Under a pool robot, a strip of nylon bristles sweeps dirt toward the inlet and will wear out, so what carries it must push into place without tools or screws. Taking the hull's underside as datum, 13 mm above the pool floor, there are two 5.2 mm holes, 40 mm apart and 9 mm deep, open at their inner ends. The strip is 66 mm long and 10.5 mm high; its back is a T, 3.6 mm wide over the top 1 mm and 2.4 mm below, and the tufts should end just clear of the floor. Sweeping loads it with 2.4 N at most, in chlorinated water, and 100,000 are wanted a year.

The bristles are held by moulding the bar round their T-shaped back, which needs no clip or glue. PP suits this: it bends repeatedly without cracking and pool water does not harm it.

The bar is 72 mm long, 6.8 mm wide and 4.6 mm high. The T sits 1.7 mm below the top, with 1.6 mm of plastic on either side and 3 mm at the ends. That puts the tuft ends 12.2 mm below the hull, 0.8 mm over the floor.

Two split pegs, 5 mm thick, snap into the holes. Their barbs stand out 0.45 mm and catch just above the 9 mm depth. To pass the hole, each leg closes by 0.43 mm: 0.35 mm for the middle of the barb, and the rest for the corners beside its flats. The legs are 9 mm long and 1.5 mm thick, but round on the outside, which puts their outer face 0.88 mm from the neutral axis. The strain is 3 x 0.88 x 0.43 / 81 = 1.4%, which PP takes easily. Flats on the barbs let them through once the legs have closed.

The model, in FreeCAD:

```python
"""Brush holder. Along X, with its top on z = 0; it is moulded round the back of the bristles"""

import math
import FreeCAD as App
import Part
from FreeCAD import Vector

DRAFT = 0.6
BRUSH_LONG = 72
BRUSH_PEGS, PEG_D, PEG_LONG = 40, 5, 9


def snap_peg(d, root, catch, barb):
    """A split peg along Z whose barb catches above the level catch; flats let the barb through its hole when the legs close."""
    points = [(0, root), (d / 2, root), (d / 2, catch), (d / 2 + barb, catch + 0.05), (d / 2 + barb, catch + 0.7), (d / 2 - 0.6, catch + 3.2), (0, catch + 3.2), (0, root)]
    profile = Part.Face(Part.makePolygon([Vector(x, 0, z) for x, z in points]))
    peg = profile.revolve(Vector(0, 0, 0), Vector(0, 0, 1), 360)

    low, high = root + 1.5, catch + 5
    end = Part.Arc(Vector(-1, -d, low), Vector(0, -d, low - 1), Vector(1, -d, low)).toShape()
    sides = Part.makePolygon([Vector(1, -d, low), Vector(1, -d, high), Vector(-1, -d, high), Vector(-1, -d, low)])
    slot = Part.Face(Part.Wire([end] + sides.Edges)).extrude(Vector(0, 2 * d, 0))
    peg = peg.cut(slot)

    for s in (1, -1):
        peg = peg.cut(Part.makeBox(2 * d, d, 4, Vector(-d, s * 0.82 * d - d / 2, catch)))
    return peg.removeSplitter()


BRISTLE_Z, HOLDER_H = -1.7, 4.6
BRISTLES = (2.4, BRUSH_LONG - 6)


def bar_section(y, inset):
    """The rounded outline of the bar at y, drawn in by inset."""
    x, z, r = BRUSH_LONG / 2 - 1, HOLDER_H / 2 - 1, 1 - inset
    corners = []
    for cx, cz, start in [(x, z, 0), (-x, z, 90), (-x, -z, 180), (x, -z, 270)]:
        angles = [math.radians(start + a) for a in (0, 45, 90)]
        corners.append([Vector(cx + r * math.cos(a), y, cz - HOLDER_H / 2 + r * math.sin(a)) for a in angles])
    edges = []
    for i, corner in enumerate(corners):
        edges.append(Part.Arc(*corner).toShape())
        edges.append(Part.LineSegment(corner[2], corners[(i + 1) % 4][0]).toShape())
    return Part.Wire(edges)


def brush_bar():
    """The holder with the back of the bristles in it."""
    peg = snap_peg(PEG_D, -0.5, PEG_LONG + 0.1, 0.45)
    pegs = [peg.translated(Vector(s * BRUSH_PEGS / 2, 0, 0)) for s in (1, -1)]
    inset = 3.4 * math.tan(math.radians(DRAFT))
    bar = Part.makeLoft([bar_section(-3.4, inset), bar_section(0, 0), bar_section(3.4, inset)], True, True)
    return bar.fuse(pegs).removeSplitter()


def make_bristles():
    """The T-shaped back of the bristles, along X and hanging from z = 0."""
    wide, long = BRISTLES
    web = Part.makeBox(long, wide, 3, Vector(-long / 2, -wide / 2, -3))
    flange = Part.makeBox(long, wide + 1.2, 1, Vector(-long / 2, -(wide + 1.2) / 2, -1))
    return web.fuse(flange).removeSplitter()


bar, back = brush_bar(), make_bristles().translated(Vector(0, 0, BRISTLE_Z))

result = bar.cut(back).removeSplitter()
Part.show(result)
```
